Turning at about 2,000 rpm on a fixed 1.2 mm steel pin, this double gear is the second reduction stage of a digital micro servo and passes on 11 mN m at stall. Its underside runs on a collar 2 mm across at z = 0; a nylon pinion of 15 teeth (module 0.15, 20 degrees, shift +0.4) drives it from 5.475 mm away at z = 0 to 1.1 and needs a 58:15 step, and it drives a filled-nylon wheel of 47 teeth (module 0.2, 20 degrees, shift -0.2), 9.72 mm across and 6.15 mm away, at z = 1.1 to 2.0. Another gear on the same pin must rest on it at z = 2.2. The train is greased, and the order is for 100,000 a year.

The pinion's teeth carry 11 / 1.4 = 7.9 N, which acetal takes without glass. Acetal is slippery and takes up little water, which suits a wheel with 58 very fine teeth running against nylon.

The wheel is 8.88 mm across and 0.9 thick. That leaves 0.2 below the neighbouring wheel, which overlaps it from z = 1.1. The upper centre distance leaves 14 teeth for the pinion. Its +0.45 shift strengthens the roots and keeps 0.6 mm of rim round the bore. The pinion runs on to z = 2.2, past the mating face, because its end carries the next gear.

Both sets of teeth and the 1.23 bore come from one mould half, so they share a centre. Three gates sit in wells 0.3 deep under the wheel, at 2.6 mm radius, outside the collar it runs on.

CAD program (FreeCAD, mm):

```python
"""Second gear."""

import math
import FreeCAD as App
import Part
from FreeCAD import Vector

LEAD_IN, EDGE_BREAK = 0.3, 0.1
LIGHT_FORM = (20, 0.2, 0.3, 0.12)
FINE_FORM = (20, 0.2, 0.35, 0.12)
TIP_LAND = 0.25  # of the module: teeth that would be more pointed are topped
MESH_2 = (0.15, 15, 58, 0.4, -0.4, FINE_FORM)
MESH_3 = (0.2, 14, 47, 0.45, -0.2, LIGHT_FORM)


def tip_radius(module, teeth, shift):
    return module * (teeth / 2 + 1 + shift)


WHEEL_GAP = 0.2
FAST_PLAY = 0.03
THRUST_H = 0.2
FACE_2 = 0.9
FACE_3 = 0.9
SECOND_Z = THRUST_H
THIRD_Z = SECOND_Z + FACE_2 + WHEEL_GAP
FOURTH_Z = THIRD_Z + FACE_3 + WHEEL_GAP
GATES, WELL_D, WELL_DEPTH = 3, 1, 0.3  # each pin gate breaks off in a well, below the gear's face
WHEEL_GATE_R = 2.6
MIDDLE_PIN_D = 1.2


def polar(radius, degrees, z=0):
    return Vector(radius * math.cos(math.radians(degrees)), radius * math.sin(math.radians(degrees)), z)


def teeth(module, count, shift, pressure_angle, clearance, thinning=0):
    """An involute spur gear's outline with round roots, one tooth on +x."""
    alpha = math.radians(pressure_angle)
    pitch_r = module * count / 2
    base_r, tip_r = pitch_r * math.cos(alpha), tip_radius(module, count, shift)
    root_r = tip_r - (2 + clearance) * module
    foot_r = max(base_r, root_r + 0.3 * module)
    thickness = module * (math.pi / 2 + 2 * shift * math.tan(alpha) - thinning)

    def half_angle(radius):
        roll = math.acos(min(base_r / radius, 1))
        return math.degrees(thickness / (2 * pitch_r) + math.tan(alpha) - alpha - math.tan(roll) + roll)

    while 2 * tip_r * math.radians(half_angle(tip_r)) < TIP_LAND * module:
        tip_r -= 0.01 * module
    flank = [(r, half_angle(r)) for r in (foot_r, (foot_r + tip_r) / 2, tip_r)]
    step = 360 / count
    arcs = []
    for k in range(count):
        rising = [polar(r, k * step - a) for r, a in flank]
        falling = [polar(r, k * step + a) for r, a in reversed(flank)]
        arcs += [
            Part.Arc(*rising),
            Part.Arc(rising[-1], polar(tip_r, k * step), falling[0]),
            Part.Arc(*falling),
            Part.Arc(falling[-1], polar(root_r, (k + 0.5) * step), polar(foot_r, (k + 1) * step - flank[0][1])),
        ]
    return Part.Face(Part.Wire([arc.toShape() for arc in arcs]))


def pinion_of(mesh):
    module, count, _, shift, _, (pressure_angle, _, clearance, backlash) = mesh
    return teeth(module, count, shift, pressure_angle, clearance, backlash)


def wheel_of(mesh):
    module, _, count, _, shift, (pressure_angle, clearance, _, _) = mesh
    return teeth(module, count, shift, pressure_angle, clearance)


def gate_wells(ring_r, z, diameter=WELL_D):
    """Wells for the pin gates, in the face at z."""
    return [
        Part.makeCylinder(diameter / 2, 2 * WELL_DEPTH, polar(ring_r, k * 360 / GATES, z - WELL_DEPTH))
        for k in range(GATES)
    ]


lower = wheel_of(MESH_2)
step = FACE_2
upper = pinion_of(MESH_3)
height = FOURTH_Z - SECOND_Z
bore = MIDDLE_PIN_D + FAST_PLAY
wells = gate_wells(WHEEL_GATE_R, 0)

gear = lower.extrude(Vector(0, 0, step))
upper.translate(Vector(0, 0, step))
gear = gear.fuse(upper.extrude(Vector(0, 0, height - step))).removeSplitter()
gear = gear.cut(Part.makeCylinder(bore / 2, height))
gear = gear.cut(Part.makeCone(bore / 2 + EDGE_BREAK, bore / 2, LEAD_IN))
for well in wells:
    gear = gear.cut(well)

result = gear
Part.show(result)
```
